In a small fan motor, this piece insulates the lower half of a four-tooth steel core from its windings and joins the core to the circuit board. Take the core's axis and lower end face as datum. The core is 3 mm high, with a 9 mm hub, 2.4 mm teeth and shoes that start at 14.6 mm diameter, 1.2 mm apart. The corners at both ends of the teeth have 0.25 mm fillets. A second insulator covers the upper half. The coils are 1.4 mm thick and wound tightly with 0.12 mm wire. The board's face lies 2.5 mm beyond the end face. Two 0.6 mm round pins, 3.2 mm long, sit 7.6 mm from the axis under neighbouring teeth; the coil's ends are soldered to them, and they pass through the 0.8 mm board. A magnet with an 18 mm bore turns round it all. Yearly number: 200,000.

The piece has thin walls, gets hot for a moment when the pins are soldered, and has to be tough enough to take pressed pins. That points to moulded nylon.

The walls are 0.6 mm. A bed covers the end of each tooth, and two ring-shaped flanges, 2 mm high, hold the 1.4 mm coil between them. The outer flange is open at the four slots so that the wire can enter. Liners reach 1.45 mm into the slots, just short of half the core, so the two insulators never meet before they seat. They clear the steel by 0.05 mm.

Four feet on the outer flange add 0.5 mm and stand on the board, which sets its distance. Two 1.8 mm bosses hold the pins in 0.55 mm holes, 1.4 mm deep, so the pins grip by 0.05 mm and 1.8 mm sticks out, enough to pass the board. The bosses end 8.5 mm from the axis, 0.5 mm inside the magnet.

The part in FreeCAD (millimetres):

```python
"""Terminal insulator. Half a bobbin: it lines the slots, and flanges keep the coils on. It has the terminals' sockets and stands on the board.
Drawn upside down, turned over about x: the core's lower end face is at z = 0, and z runs from there towards the board."""

import FreeCAD as App
import Part
from FreeCAD import Vector

WALL = 1.6
POLES, SHOE_ID, CORE_D, TOOTH_W, SLOT_W = 4, 14.6, 9, 2.4, 1.2
SHEETS, SHEET_T, STATOR_Z = 6, 0.5, 5  # STATOR_Z (core's lower end face) and BOARD_Z (board's far face) are heights from the underside of the fan's floor, which is WALL thick
STACK = SHEETS * SHEET_T
LINER_T, LINER_PLAY, COIL_BUILD, FOOT_W = 0.6, 0.05, 1.4, 1.5
LINER_W, FLANGE_H = TOOTH_W + 2 * (LINER_PLAY + LINER_T), LINER_T + COIL_BUILD
COIL_R = (CORE_D / 2 + LINER_PLAY + LINER_T, SHOE_ID / 2 - LINER_PLAY - LINER_T)
PIN_D = 0.6
PIN_R = 7.6
PIN_DEPTH = 1.4
PIN_GRIP = 0.05
PIN_BOSS_D = 1.8
PINS = [(PIN_R, 0), (0, -PIN_R)]  # seen from above; under neighbouring teeth, which sets the board's angle
BOARD_T = 0.8
BOARD_Z = WALL + 0.1

inner, outer = COIL_R


def ring(r_out, r_in, z, height):
    base = Vector(0, 0, z)
    return Part.makeCylinder(r_out, height, base).cut(Part.makeCylinder(r_in, height, base))


def blocks(length, width, z, height, start):
    """One block per pole, centred on the outer radius, the first at the angle start."""
    block = Part.makeBox(length, width, height, Vector(outer - length / 2, -width / 2, z))
    return Part.makeCompound(
        [block.rotated(Vector(0, 0, 0), Vector(0, 0, 1), start + i * 360 / POLES) for i in range(POLES)]
    )


def flanges(z, height):
    slots = blocks(3 * LINER_T, SLOT_W, z, height, 180 / POLES)
    core = ring(inner, inner - LINER_T, z, height)
    return ring(outer + LINER_T, outer, z, height).cut(slots).fuse(core)


def bed(z, height):
    strips = blocks(outer, LINER_W, z, height, 0)
    return ring(outer, inner, z, height).common(strips)


# slot liners, rounded to clear the fillets at both ends of the teeth
depth = STACK / 2 - LINER_PLAY
teeth = blocks(outer, TOOTH_W + 2 * LINER_PLAY, -depth, depth, 0)
liners = flanges(-depth, depth).fuse(bed(-depth, depth)).cut(teeth).removeSplitter()
tooth_edges = []
for edge in liners.Edges:
    center = edge.CenterOfMass
    upright = abs(edge.tangentAt(edge.FirstParameter).z) > 0.99
    if upright and min(abs(center.x), abs(center.y)) < TOOTH_W / 2 + 2 * LINER_PLAY:
        tooth_edges.append(edge)
liners = liners.makeFillet(SHEET_T / 2 - LINER_PLAY, tooth_edges)

# feet on the board
foot_h = STATOR_Z - FLANGE_H - BOARD_Z - BOARD_T
feet = blocks(3 * LINER_T, FOOT_W, FLANGE_H, foot_h, 90 / POLES).common(flanges(FLANGE_H, foot_h))

# terminal sockets
bosses = [Part.makeCylinder(PIN_BOSS_D / 2, FLANGE_H, Vector(x, -y, 0)) for x, y in PINS]
sockets = [
    Part.makeCylinder((PIN_D - PIN_GRIP) / 2, PIN_DEPTH, Vector(x, -y, FLANGE_H - PIN_DEPTH))
    for x, y in PINS
]

result = (
    flanges(0, FLANGE_H)
    .fuse(bed(0, LINER_T))
    .fuse(liners)
    .fuse(feet)
    .fuse(bosses)
    .cut(sockets)
    .removeSplitter()
)
Part.show(result)
```
